- Body of the drive that swings a robot's right leg sideways. The leg hangs on it.
- Datum: the drive's fore-and-aft axis and the hip's centre on it. The output faces the rear; its link begins 40.5 mm behind the centre. The front support stands 33.5 mm ahead.
- Goes inside, from the front: an output bearing 41 × 8 mm, whose 38 mm flange comes out at the rear; gears and motor of 50 mm, located by three 3 mm pins on a 46 mm circle and a 4 mm tab; a lid with a 3.5 mm rim and three M2 screws on 54 mm. Cables leave at the front end, toward the other leg.
- Above, the yoke's ceiling is 30 mm from the axis while the block swings 45° outward. From 12 mm behind the centre, a rib hangs from it on each side of the block: 26.5 mm to the side of the axis, and down to 16 mm above it.
- Below, two cheeks, 58 mm apart inside, carry the leg. Each has three M5 screws (12 mm apart) and two 6 mm dowels (46 mm apart), 23 mm under the axis. One cheek may pass 120 N m fore and aft.
- 40 a year.

Housing and leg mount are one piece, because a separate housing inside a bracket would not fit under the ceiling.

The upper half is round, with a radius of 29 mm, so it swings under the yoke with 1 mm to spare. At 45° the flat side below it passes the outer rib with 1 mm too: (26.5 + 16) / √2 − 29. The lower half is square, 58 mm wide, to fill the space between the cheeks. Its corners also supply the metal for threads and dowels beside the 50 mm bore.

The dowels take the pitch torque: 120 N m / 0.046 m = 2.6 kN each. They sit 11 mm deep in holes of 5.98 mm, tight in the block. The M5 screws then only clamp.

The body is 65.5 mm long, and a 42 mm ring stands 4 mm out at the rear. There a lip with a 38.8 mm opening holds the bearing and lets the flange through. Bearing, gears and motor all enter from the front, so the bores can be cut on one axis. A 14 mm slot for the cables opens on the inner side, which makes the block right-handed.

It is milled from 7075-T6, tumbled and painted, with the fits masked.

The model, in CadQuery:

```python
"""Right hip block."""

import math
import cadquery as cq

HIP_DROP = 84  # hip roll axis to hip pitch axis
PLAY = 0.04  # a pilot is this much under its bore
LEAD_IN = 0.4
PITCH = {2: 0.4, 2.5: 0.45, 3: 0.5, 4: 0.7, 5: 0.8, 6: 1}
LARGE_SEAT = 5  # thickness of a cheek
SMALL_D, SMALL_BORE, SMALL_LENGTH = 58, 50, 49.5
SMALL_SEAT = 4
SMALL_SPIGOT, SMALL_LIP = 42, 38.8
SMALL_BEARING = (25, 41, 8)  # crossed roller bearing
SMALL_SUNK = 2.5  # its depth behind the mounting face
SMALL_NIP = 0.1  # its outer ring stands out of the seat, so that the ring gear holds it against the lip
SMALL_GEAR_END = 25.5
SMALL_STATOR = (35, 50, 10)  # bore, outside and stack of a frameless motor 50 x 10
SMALL_END_TURNS = 2.7  # its coils are wound on single teeth, and stand out of the stack this far
SMALL_KEYS = (46, 3)
SMALL_LID_SCREWS = 54
ROLL_GEAR, ROLL_STACK = 8, 8  # the hip roll drive has this much more gear and motor
ROLL_MORE = ROLL_GEAR + ROLL_STACK
CABLE_SLOT = 14
STATOR_TAB = (4, 3.5)
ROLL_FACE = 36  # mounting face of the roll drive behind the hip centre
HIP_ROW = HIP_DROP - SMALL_D / 2 + 6
HIP_SCREWS, HIP_PINS = [(y, HIP_ROW - HIP_DROP) for y in (-12, 0, 12)], [(y, HIP_ROW - HIP_DROP) for y in (-23, 23)]  # two dowels in each cheek take the pitch torque, 2.6 kN each at the peak
HIP_PIN = (6, 16)
HIP_PIN_BORE = 5.98


def turned(*corners):
    """A body of revolution about the roll axis, from its corners (radius, distance from the mounting face)."""
    return (
        cq.Workplane("XY", origin=(0, ROLL_FACE, 0))
        .polyline(corners)
        .close()
        .revolve(360, (0, 0, 0), (0, 1, 0))
    )


def tap(places, d, depth):
    """A blind thread, with the drill's run-out under it."""
    core, end = (d - PITCH[d]) / 2, depth + 1.6 * PITCH[d]
    thread = (
        cq.Workplane("XZ")
        .polyline([(0, 0), (d / 2, 0), (d / 2, -depth), (core, -depth), (core, -end), (0, -end - core * math.tan(math.radians(20)))])
        .close()
        .revolve(360, (0, 0, 0), (0, 1, 0))
        .val()
    )
    return places.eachpoint(lambda place: thread.moved(place), True)


SMALL_RACE = -SMALL_SUNK - SMALL_BEARING[2]
SMALL_STACK = -SMALL_GEAR_END - 0.8 - SMALL_END_TURNS  # front of the stator's stack
SMALL_WINDING = SMALL_STACK - SMALL_STATOR[2] - SMALL_END_TURNS  # back of the stator

# The housing of the hip roll drive, and the neck that the leg hangs on.
length = SMALL_LENGTH + ROLL_MORE
back = ROLL_FACE - length
r = SMALL_D / 2
block = (
    cq.Workplane("XZ", origin=(0, ROLL_FACE, 0))
    .moveTo(r, 0)
    .threePointArc((0, r), (-r, 0))
    .lineTo(-r, 1 - r)
    .lineTo(1 - r, -r)
    .lineTo(r - 1, -r)
    .lineTo(r, 1 - r)
    .close()
    .extrude(length)
)

# Spigot, lip, bearing seat and the bore for reducer and stator, with the holes for keys and lid.
spigot = SMALL_SPIGOT / 2 - PLAY / 2
seat, shoulder = SMALL_BEARING[1] / 2, SMALL_RACE + SMALL_NIP
block = block.union(
    turned((0, 0), (spigot, 0), (spigot, SMALL_SEAT - LEAD_IN), (spigot - LEAD_IN, SMALL_SEAT), (0, SMALL_SEAT))
).cut(
    turned(
        (0, SMALL_SEAT),
        (SMALL_LIP / 2, SMALL_SEAT),
        (SMALL_LIP / 2, -SMALL_SUNK),
        (seat, -SMALL_SUNK),
        (seat, shoulder + LEAD_IN),
        (seat + LEAD_IN, shoulder),
        (SMALL_BORE / 2, shoulder),
        (SMALL_BORE / 2, LEAD_IN - length),
        (SMALL_BORE / 2 + LEAD_IN, -length),
        (0, -length),
    )
)
for width, depth in (
    (CABLE_SLOT, 7),
    (STATOR_TAB[0] + 0.1, SMALL_LENGTH + SMALL_WINDING + STATOR_TAB[1] + 0.3),
):
    block = block.cut(
        cq.Workplane("XY", origin=(SMALL_BORE / 2 - 3, back, 0))
        .box(SMALL_D - SMALL_BORE / 2 + 3, depth, width, centered=(False, False, True))
    )
block = block.cut(
    cq.Workplane("XZ", origin=(0, ROLL_FACE, 0))
    .polarArray(SMALL_KEYS[0] / 2, 0, 360, 3)
    .circle((SMALL_KEYS[1] + 0.2) / 2)
    .extrude(-SMALL_RACE)
)
lid_screws = cq.Workplane("XZ", origin=(0, back, 0)).polarArray(SMALL_LID_SCREWS / 2, 60, 360, 3)
block = block.cut(tap(lid_screws, 2, 5.5))

for side in (1, -1):
    cheek = cq.Plane(origin=(side * SMALL_D / 2, 0, 0), xDir=(0, side, 0), normal=(side, 0, 0))
    block = block.cut(tap(cq.Workplane(cheek).pushPoints(HIP_SCREWS), 5, 8))
    block = block.cut(
        cq.Workplane(cheek).pushPoints(HIP_PINS).circle(HIP_PIN_BORE / 2).extrude(LARGE_SEAT - HIP_PIN[1])
    )

result = block
```
